A patient trainer's cantilever is built from two upright steel blades, 5 mm thick, with their centres 80 mm apart. Several cross pieces must hold them parallel and upright; please make one design for all places. We use 240 a year.

Each cross piece is welded into notches in the blades' edges, which may be up to 25 mm deep. Datum: middle of its lower edge. It must also hold the sheet covers, which are 126 mm wide inside with a 2 mm inner bend radius. Their M4 screws come from below at ±46 mm and from each side 14 mm up. At one place a front cover adds M4 screws along the cantilever, at ±24 mm and 11 mm up.

When 1,000 N hangs from one foot, 160 mm off centre, the cantilever is twisted by 160 N m. Four cross pieces share it.

The piece is a flat bar with threads in its edges, so I laser-cut it from 10 mm S235, the sort of steel that welds readily to the blades. With M4 threads in the middle of the edge, 10 mm leaves 3 mm of steel on each side.

It is 126 mm long, to meet both flanks of the covers, and 22 mm high. Its lower corners have a 3 mm radius, to clear the covers' 2 mm bends. If each of the four takes a quarter of the twist, that is 40 N m on 807 mm³, about 50 MPa.

The threads from below and from the ends are 8 mm deep and do not meet. The two holes for the front cover go through at mid-height, where bending hardly stresses the bar. Every piece has them, though only one uses them: one drawing then serves all four places.

CAD program (OpenSCAD, mm):

```openscad
// Tie.

$fn = 96;

BOOM_W = 126;
NOSE_SCREW_Y = 24;
TIE_T = 10;
TIE_H = 22;
TIE_SCREW_Y = 46;
TIE_END_Z = 14;
PITCH = 0.7;      // M4
TAP_DRILL = 3.3;  // M4
SIDES = [-1, 1];
eps = 0.01;

module hole(d, depth) {
    translate([0, 0, -eps])
        cylinder(d = d, h = depth + eps);
}

// Blind threads, drilled two pitches deeper.
module tapped(size, depth) {
    hole(size, depth);
    hole(TAP_DRILL, depth + 2 * PITCH);
}

// Rounded at the two bottom corners.
module boom_section(height, r = 3) {
    hull() {
        for (s = SIDES)
            translate([s * (BOOM_W / 2 - r), r])
                circle(r);
        translate([-BOOM_W / 2, r])
            square([BOOM_W, height - r]);
    }
}

difference() {
    rotate([90, 0, 90])
        linear_extrude(TIE_T, center = true)
            boom_section(TIE_H);

    for (s = SIDES) {
        translate([0, s * TIE_SCREW_Y, 0])
            tapped(4, 8);
        translate([0, s * BOOM_W / 2, TIE_END_Z])
            rotate([s * 90, 0, 0])
                tapped(4, 8);
        translate([-TIE_T / 2, s * NOSE_SCREW_Y, TIE_H / 2])
            rotate([0, 90, 0])
                hole(4, TIE_T + eps);
    }
}
```
